In a small servo this plate separates motor and gears; 600 a year go into pan-tilt heads, and more into servos sold singly. From the output axis at its underside, y to the rear, the cases above and below measure 20 x 40 mm, y −10 to 30, with 2 mm tie screws at (±7.8, −7.8) and (±7.8, 27.8) and 2.0 mm locating holes below at (±6, −3); the motor hangs at y = 20 by M1.6 screws at x = ±5, with a 4.5 mm boss 0.6 mm high and a 4.14 mm pinion up to z = 2.5, which drives a 16.3 mm wheel at z 1.4 to 2.4 on a 2 mm pin through y = 10.4. A second 2 mm pin starts over the pinion at z = 3.2 and pushes sideways with up to 60 N, its gear begins at z = 4.8, and a 4 mm stem passes on the output axis above an 8 mm bearing that must stay down.

The awkward demand is a pin seat right above a spinning pinion. A hood solves it: a half shell over the pinion, open toward the wheel, with the seat on its roof. Moulding makes that shape in one shot, and the servos sold singly help to pay for the tool. PA6-GF30 is stiff enough for the pin's 60 N.

The plate is 2.4 mm high at its rim, with a 1.2 mm floor. One 4.52 mm bore centres the motor's boss with 0.02 mm of play and clears the pinion by 0.19 mm, so it also sets the first mesh. The roof starts at z = 2.7, 0.3 mm over the wheel, and the pin stands 1.5 mm deep in it.

Two 1.98 mm pegs locate the plate on the case below. The stem's hole is 5.6 mm, smaller than the bearing's outer ring, and so keeps the bearing in its seat.

The model, in build123d:

```python
"""Gear deck. Plate between middle case and gear cover: it carries the motor, and the rear pin on a hood over the motor pinion."""

import math
from collections import namedtuple
from build123d import *

CASE_W, CASE_L, CASE_R = 20.0, 40.0, 0.6
SHAFT_SETBACK = 10.0
CASE_MID_Y = CASE_L / 2 - SHAFT_SETBACK
REAR_H = 4.4
MIDDLE_H = 17.8
DECK_H = 2.4
DECK_Z = REAR_H + MIDDLE_H
WALL, DRAFT = 1.4, 0.6
TIE_INSET, TIE_HOLE_D, TIE_POST = 2.2, 2.2, 4.2
TIES = [(sx * (CASE_W / 2 - TIE_INSET), CASE_MID_Y + sy * (CASE_L / 2 - TIE_INSET)) for sx in (-1, 1) for sy in (-1, 1)]
Gear = namedtuple("Gear", "module teeth shift angle")
PINIONS = (Gear(0.3, 11, 0.4, 20), Gear(0.3, 12, 0.4, 20), Gear(0.3, 13, 0.2, 25), Gear(0.4, 12, 0.2, 25))
WHEELS = tuple(Gear(small.module, teeth, -small.shift, small.angle) for small, teeth in zip(PINIONS, (53, 52, 51, 40)))
CENTRES = [small.module * (small.teeth + large.teeth) / 2 for small, large in zip(PINIONS, WHEELS)]
MIDDLE_PIN_Y = CENTRES[3]
REAR_PIN_Y = MIDDLE_PIN_Y + CENTRES[2]
MOTOR_Y = MIDDLE_PIN_Y + CENTRES[0]
GEAR_Z = {1: 23.6, 2: 27.0, 3: 28.65}
FLOAT = 0.1
PIN_D = 2.0
REAR_PIN_Z = 25.4
PIN_BOSS_D = 4.4
MOTOR_SCREW_X = 5.0
DECK_FLOOR, DECK_SHAFT_HOLE, DECK_PIN_PLAY = 1.2, 5.6, 0.05
HOOD_BORE, HOOD_D, HOOD_ROOF_Z = 4.52, 6.6, 24.9  # the bore centres the motor by its boss, and so sets the first mesh
DECK_PEGS = [(-6.0, -3.0), (6.0, -3.0)]
PEG_D = 1.98
PEG_H = 1.5
PEG_LEAD_IN = 0.3
CLEAR_M16 = 1.8
UP = (Align.CENTER, Align.CENTER, Align.MIN)


def level(z):
    return Plane.XY.offset(z)


def rounded_polygon(corners):
    """A face through (x, y) or (x, y, corner radius)."""
    with BuildSketch(mode=Mode.PRIVATE) as sketch:
        with BuildLine():
            Polyline([c[:2] for c in corners], close=True)
        make_face()
        for x, y, radius in (c for c in corners if len(c) == 3):
            fillet(sketch.vertices().sort_by_distance((x, y, 0))[0], radius)
    face = sketch.sketch.face()
    return face if face.normal_at().Z > 0 else -face


def mirrored(half):
    """The corners of an outline that is symmetric about x = 0, from those of its right half."""
    return half + [(-c[0], *c[1:]) for c in reversed(half)]


def round_feature(points, diameter, z, height, taper=0.0, mode=Mode.ADD):
    """Bosses or holes from z, upward or (negative height) downward; they narrow by the taper, in degrees."""
    start, end = diameter / 2, diameter / 2 - abs(height) * math.tan(math.radians(taper))
    with Locations(*[Plane((*point, z), (1, 0, 0), (0, 0, math.copysign(1, height))) for point in points]):
        if taper:
            Cone(start, end, abs(height), align=UP, mode=mode)
        else:
            Cylinder(start, abs(height), align=UP, mode=mode)


def pegs(points, z, way):
    """Locating pegs with a lead-in, upward (1) or downward (-1) from z."""
    round_feature(points, PEG_D, z, way * (PEG_H - PEG_LEAD_IN))
    round_feature(points, PEG_D, z + way * (PEG_H - PEG_LEAD_IN), way * PEG_LEAD_IN, taper=30)


def case_outline(inset=0.0):
    half, front, rear = CASE_W / 2 - inset, inset - SHAFT_SETBACK, CASE_L - SHAFT_SETBACK - inset
    return rounded_polygon(mirrored([(half, front, CASE_R), (half, rear, CASE_R)]))


def case_hollow(corner=TIE_POST):
    """Inside of the plastic case parts: one wall in, with a post in each corner."""
    half, front, rear = CASE_W / 2, -SHAFT_SETBACK, CASE_L - SHAFT_SETBACK
    side, post = half - WALL, half - corner
    return rounded_polygon(mirrored([
        (post, front + WALL, 0.6), (post, front + corner, corner / 2 - 0.1), (side, front + corner, 0.6),
        (side, rear - corner, 0.6), (post, rear - corner, corner / 2 - 0.1), (post, rear - WALL, 0.6)]))


roof, top = HOOD_ROOF_Z - DECK_Z, GEAR_Z[2] - FLOAT - DECK_Z
motor = [(0, MOTOR_Y)]
with BuildPart() as deck:
    extrude(case_outline(), DECK_H)
    extrude(level(DECK_H) * case_hollow(), DECK_FLOOR - DECK_H, mode=Mode.SUBTRACT)
    round_feature([(0, MIDDLE_PIN_Y)], PIN_BOSS_D, DECK_FLOOR, GEAR_Z[1] - FLOAT - DECK_Z - DECK_FLOOR)
    pegs(DECK_PEGS, 0, -1)
    # hood, open toward the first wheel, with the seat of the rear pin on its roof
    with BuildPart() as hood:
        round_feature(motor, HOOD_D, DECK_FLOOR, top - DECK_FLOOR, taper=DRAFT)
        with Locations(*motor):
            Box(2 * HOOD_D, HOOD_D, top, align=(Align.CENTER, Align.MAX, Align.MIN), mode=Mode.SUBTRACT)
    round_feature(motor, HOOD_BORE, 0, roof, mode=Mode.SUBTRACT)
    round_feature(motor, PIN_BOSS_D, roof, top - roof)
    round_feature([(0, REAR_PIN_Y)], PIN_D, top, REAR_PIN_Z - DECK_Z - top, mode=Mode.SUBTRACT)
    round_feature([(0, MIDDLE_PIN_Y)], PIN_D + DECK_PIN_PLAY, 0, DECK_H, mode=Mode.SUBTRACT)
    round_feature([(0, 0)], DECK_SHAFT_HOLE, 0, DECK_H, mode=Mode.SUBTRACT)
    round_feature([(-MOTOR_SCREW_X, MOTOR_Y), (MOTOR_SCREW_X, MOTOR_Y)], CLEAR_M16, 0, DECK_H, mode=Mode.SUBTRACT)
    round_feature(TIES, TIE_HOLE_D, 0, DECK_H, mode=Mode.SUBTRACT)

result = deck.part
```
